Design the rear wall of a walking robot's torso frame, 300 a year. Positions are sideways from the centreline and up from the hip axis, in mm. Two decks and two side plates butt against its front, with M4 threads at ±26 and ±58/87, ±24/363, ±100/262 and ±100/312, and 4 mm dowels at ±42/87, ±16/363, ±100/272 and ±100/302. A handle bracket behind has M4 threads at ±72/328 and ±72/348; the 30 kg robot is lifted by it, with the strap's pull 73 mm behind the plate's back. Battery guides, 141.8 x 81.8 together, pass through at 0/185. The back carries a power board (M3 at ±51/238 and ±51/302), a cover (M3 at ±34/363, ±90/313, ±80/216) and cable clips. A screwdriver must reach through to ±66/128 and ±76/296, and cooling air must pass. Stay within 108 of the centreline at the shoulders and 82 at the waist.

Everything here is a hole pattern in one plane, so the part is a flat 5 mm plate of 6061-T6, milled in one set-up. Five millimetres gives an M3 thread ten turns and covers the 4 mm that each dowel stands out.

The outline is 208 mm wide at the shoulders and narrows toward the waist. The battery opening is 142.6 x 82.6 mm, 0.4 mm clear of the guides, so the plate also steadies them. The narrowest strips beside it are about 13 mm wide. The plain pull of the lifted robot would put 294 / (2 x 13 x 5) = 2.3 MPa on them.

The handle's lever counts for far more. Its pull lies 75.5 mm behind the middle of the plate and bends it by 294 x 75.5 = 22 200 N mm, half at each arm of the bracket. Beside each upper bracket screw about 26 mm of width is left. If that section took its arm's whole share, it would see 11 100 x 6 / (26 x 5²) = 102 MPa, under half of the 240 MPa at which 6061-T6 yields. How the narrower bands round the windows share the bending is not worked out, so the first frame must hold 60 kg by its handle without a lasting bend before a robot is lifted by it.

Windows above and below the battery, and in front of the power board, save weight and let air and cables through. Two side windows of 26 x 62 mm also admit the driver to the upper screws at ±76/296. The lower pair at ±66/128 gets 14 mm holes.

Frame and bracket screws pass through clearance holes; board, cover and clips screw into threads in the plate.

The part in CadQuery (millimetres):

```python
"""Rear bulkhead."""

import cadquery as cq

SHOULDER = cq.Vector(-5, 106, 335)  # pitch flange, from the middle of the hip axis
NECK_Z = 373
WAIST_Z = 80
PILOT_PLAY = 0.04
CLEARANCE = {4: 4.5}


def both(*corners):
    """Corners of one half of an outline, and their mirror images."""
    return [*corners, *[(-c[0], *c[1:]) for c in reversed(corners)]]


SMALL_FACE, SMALL_PILOT_H = 5, 3  # the output face, above the mounting face; height of the pilot
MEDIUM_FACE, MEDIUM_PILOT_H = 7, 4
BULKHEAD_X, BULKHEAD_T, DECK_T = 43, 5, 8
FRAME_X = BULKHEAD_X + BULKHEAD_T
BULKHEAD = both((69, 83.5, 4), (79, 100, 10), (98, 246, 10), (104, 254, 3), (104, 319, 4), (82, 357, 8), (30, 369, 4))
FLOOR_Z = WAIST_Z + MEDIUM_FACE - MEDIUM_PILOT_H
ROOF_Z = NECK_Z - SMALL_FACE + SMALL_PILOT_H
FLANK_Y = SHOULDER.y - SMALL_FACE + SMALL_PILOT_H
FRAME_POINTS = [*both((26, FLOOR_Z + DECK_T / 2), (58, FLOOR_Z + DECK_T / 2), (24, ROOF_Z - 8)), *both((FLANK_Y - DECK_T / 2, 262), (FLANK_Y - DECK_T / 2, 312))]
FRAME_DOWELS = both((42, FLOOR_Z + DECK_T / 2), (16, ROOF_Z - 8), (FLANK_Y - DECK_T / 2, 272), (FLANK_Y - DECK_T / 2, 302))
CHEST_DRIVER = both((66, 128))
BACK_SCREWS = both((90, 313), (80, 216), (34, 363))
BATTERY_W = 138
BATTERY_H = 78
BATTERY_Z = 185
BAY_PLAY = 0.4
BAY_WALL = 1.5
BAY_W = BATTERY_W + 2 * (BAY_PLAY + BAY_WALL)
BAY_H = BATTERY_H + 2 * (BAY_PLAY + BAY_WALL)
POWER_Z = 270
POWER_SCREWS = both((51, POWER_Z + 32), (51, POWER_Z - 32))
ANCHOR = (-121, 338)
BRACKET_SCREWS = both((72, ANCHOR[1] + 10), (72, ANCHOR[1] - 10))
CLIP_SCREWS = [(5, 360), *both((82, 190)), *both((60, 105))]  # neck, flank, belly


def rear():
    """The bulkhead's rear face, its coordinates (y, z)."""
    return cq.Workplane("YZ", origin=(-FRAME_X, 0, 0))


def window(width, height, radius, *centres):
    return rear().pushPoints(centres).rect(width, height).extrude(BULKHEAD_T).edges("|X").fillet(radius)


def holes(d, points):
    return rear().pushPoints(points).circle(d / 2).extrude(BULKHEAD_T)


part = rear().polyline([(y, z) for y, z, _ in BULKHEAD]).close().extrude(BULKHEAD_T)
for y, z, radius in BULKHEAD:
    corner = cq.selectors.NearestToPointSelector((-BULKHEAD_X - BULKHEAD_T / 2, y, z))
    part = part.edges("|X").edges(corner).fillet(radius)

part = (
    part
    .cut(window(BAY_W + 0.8, BAY_H + 0.8, 3.4, (0, BATTERY_Z)))
    .cut(window(26, 62, 6, *both((78, 272))))
    .cut(window(116, 40, 8, (0, 332)))
    .cut(window(84, 50, 8, (0, POWER_Z)))
    .cut(window(104, 32, 8, (0, 117)))
    .cut(holes(14, CHEST_DRIVER))  # for the driver
    .cut(holes(4 + PILOT_PLAY, FRAME_DOWELS))
    .cut(holes(CLEARANCE[4], FRAME_POINTS + BRACKET_SCREWS))
    .cut(holes(3, BACK_SCREWS + POWER_SCREWS + CLIP_SCREWS))  # tapped
)

result = part
```
